Where the slot of a rodless air cylinder ends, a soft seal belt and a thin steel dust band must both be held fast while the carriage drags along them, and this part fills the space between the two. Heights count outward from the bore's axis. The belt has a channel 5.2 mm wide with its floor at 22.5 mm, two arms whose tips reach 25.5 mm and which are 8.5 mm across outside, and a ledge beside each arm at 23.2 mm, out to 5.3 mm from the centre. The band, 19 mm wide, lies with its underside at 28 mm. Two M3 screws press on it 5 mm either side of centre and 5 mm from the tube's end. The pocket around everything is 24.4 mm wide and 10.5 mm deep. Two per cylinder make 1,600 a year.

One pair of screws should hold both strips, so the part must pass their force from the band down into the belt. A flat plate, 2.5 mm thick and 20 mm wide, supports the band's full width. Below it a tongue stands on the floor of the belt's channel, and two ribs stand on the ledges. The ribs lie under the screws, so the force goes straight down.

Outside the tube the belt's arms have no slot walls to lean on. The ribs' inner faces stand close beside the arms and stop them from spreading.

Acetal is stiff enough, and moulding gives these small ribs at no extra work. They taper slightly so that they leave the core. At 9.5 mm long, the clamp drops into the pocket with 1 mm to spare.

CAD program (CadQuery, mm):

```python
"""Belt clamp. Lies between band and belt, so that the set screws hold both: a tongue in the belt's channel, and a rib on each ledge.

The origin is on the bore's axis, level with the screws. Outward is -Y, x runs along the tube and z across the belt.
"""

import cadquery as cq

SLOT_W = 4
STEP_U = 23.2
BAND_U = 28
BELT_TOP_U = 25.5
BELT_FLOOR_U = 22.5
BELT_GRIP = 0.25
CLAMP_L, CLAMP_W = 9.5, 10


def across(half):
    """(Y, Z) corners of a section that is the same on both sides of the centre, from one side's (u, w) corners: u outward from the bore's axis, w from the centre."""
    return [(-u, w) for u, w in half] + [(-u, -w) for u, w in reversed(half)]


clamp = (
    cq.Workplane("YZ")
    .polyline(across([
        (BELT_FLOOR_U, 1.2),
        (BELT_TOP_U, 1.4),
        (BELT_TOP_U, SLOT_W + BELT_GRIP),
        (STEP_U, SLOT_W + BELT_GRIP + 0.1),
        (STEP_U, SLOT_W + 2),
        (BELT_TOP_U, SLOT_W + 2.1),
        (BELT_TOP_U, CLAMP_W),
        (BAND_U, CLAMP_W),
    ]))
    .close()
    .extrude(CLAMP_L / 2, both=True)
)

result = clamp
```
